- Sets the return spring of a drum pedal: the player draws it down or lets it up with two nuts.
- Datum: the middle of the fixed lug that it passes through; z up.
- Lug: 7 mm thick. Its hole is 6.4 mm across with a flat 2.2 mm from the axis, and should keep the rod from turning.
- Nuts: M6 knurled, 13.8 mm high, one above and one below the lug.
- Spring: a hook of 2 mm wire, at z = 29 in the middle setting, pulling up with up to 83 N.
- Travel: 8 mm up and 8 mm down from there, with both nuts still fully on the thread.
- The floor is at z = −45.5.
- Sweat and dust; adjusted often by hand.
- 50,000 a year.

The two nuts and the travel fix the length. Below the lug the rod needs 3.5 + 13.8 + 8 = 25.3 mm, and it has 26.5. Above, the thread has to run 8 mm beyond the upper nut. That makes a rod of 60 mm with 52 mm of M6 thread. Drawn right down, its end still stands 11 mm off the floor.

A flat runs the whole length, 2 mm from the axis. It matches the lug's hole with 0.2 mm to spare, so turning a nut moves the rod and doesn't twist the spring. The flat takes away about a quarter of the thread's circumference, which doesn't matter at 83 N.

The hook goes through a 3 mm cross hole, 4 mm from the top, above the thread. The rod is C10C wire with a rolled thread, then the flat is milled, the hole drilled and the whole zinc plated. Both ends are chamfered by 0.7 mm. Both nuts start from the lower end, the upper one before the rod goes into the lug, because neither passes the plain 6 mm top.

The part in CadQuery (millimetres):

```python
"""Tension rod. z = 0 is its lower end, 26.5 mm below the middle of the lug in the middle setting."""

import cadquery as cq

HOOK_HOLE = 3
TENSION_L = 60
TENSION_EYE = 4
TENSION_FLAT = 2


def turned(profile):
    """A round piece about z from its (radius, height) outline."""
    return cq.Workplane("XZ").polyline(profile).close().revolve(360, (0, 0, 0), (0, 1, 0))


def pin_profile(d, length, edge=0.5):
    return [(0, 0), (d / 2 - edge, 0), (d / 2, edge), (d / 2, length - edge), (d / 2 - edge, length), (0, length)]


TENSION_ROD = pin_profile(6, TENSION_L, 0.7)

flat = cq.Workplane("XY", origin=(0, TENSION_FLAT, 0)).box(10, 10, TENSION_L, centered=(True, False, False))
eye = (
    cq.Workplane("XZ", origin=(0, 0, TENSION_L - TENSION_EYE))
    .circle(HOOK_HOLE / 2)
    .extrude(5, both=True)
)

result = turned(TENSION_ROD).cut(flat).cut(eye)
```
